Inside each link of a lifting arm, drive chains and a belt are tensioned by threaded rods. Once a rod is set, this part locks it on its stud.

- Stud: M8, right-hand, held from turning by the chain or belt.
- It bears on the end of the rod, which is 11.5 mm across.
- Along the stud there are 12.5 mm free at the tightest setting. The thread runs out in the 2 mm farthest from the rod, which leaves 10.5 mm for a nut.
- The link's wall is 6.3 mm from the stud's axis.
- The only access is a hatch in one side, where a bar 3 mm thick can swing 58°.
- It must stay tight as the arm moves; the chain's pull goes through the rod, not through this part.
- 480 a year.

An ordinary M8 hexagon is 15 mm across its corners, and the wall allows 12.6. So the nut is round: 11.5 mm, the same as the rod it bears on, and 10 mm long, which is more thread than a standard nut has.

A round nut needs holes for a pin spanner. The hatch gives 58° of swing, so there must be a fresh hole at least that often. I drill four holes of 2.1 mm right through, which gives eight mouths, one every 45°.

In a single row they would leave only 1 mm between holes at the thread. I put them in two rows, 3 and 7 mm from one end, turned 45° to each other, so each row has just four mouths.

An ordinary hook spanner can't tighten this nut in a chain's link. Its hook trails the handle, so it would have to lie between nut and wall, where only 0.55 mm is free. I therefore have a spanner made with the nut: a handle 3 mm wide with a 2 mm pin at its root, and a heel that reaches a quarter turn ahead, round the open side of the nut. The pin is 1.5 mm long, because the stud lies 1.75 mm down the hole. Whoever sets a chain again later needs this spanner too.

C45 keeps the hole edges from tearing under the spanner. The nut is turned and parted off, cross-drilled, then tapped, so the tap clears the burrs from the thread. Blackening is enough indoors.

The model, in CadQuery:

```python
"""Anchor nut."""

import cadquery as cq

ANCHOR_THREAD = 8
TIE_ROD_D = 11.5
TOMMY_STEP = 45
NUT_LENGTH, NUT_BREAK, NUT_HOLE, NUT_ROWS = 10, 0.2, 2.1, (3, 7)  # round, for a special pin spanner


def cut_across(body, d, holes):
    """Through a tie rod or its nut; each hole is (z, angle)."""
    for z, turn in holes:
        tool = (
            cq.Workplane("YZ", origin=(0, 0, z))
            .circle(d / 2)
            .extrude(TIE_ROD_D / 2 + 1, both=True)
            .rotate((0, 0, 0), (0, 0, 1), turn)
        )
        body = body.cut(tool)
    return body


nut = (
    cq.Workplane("XY")
    .circle(TIE_ROD_D / 2)
    .extrude(NUT_LENGTH)
    .faces("<Z or >Z")
    .edges()
    .chamfer(NUT_BREAK)
    .faces(">Z")
    .workplane()
    .hole(ANCHOR_THREAD)
)
nut = cut_across(nut, NUT_HOLE, [(z, TOMMY_STEP * (row + 0.5) + turn) for row, z in enumerate(NUT_ROWS) for turn in (0, 90)])

result = nut
```
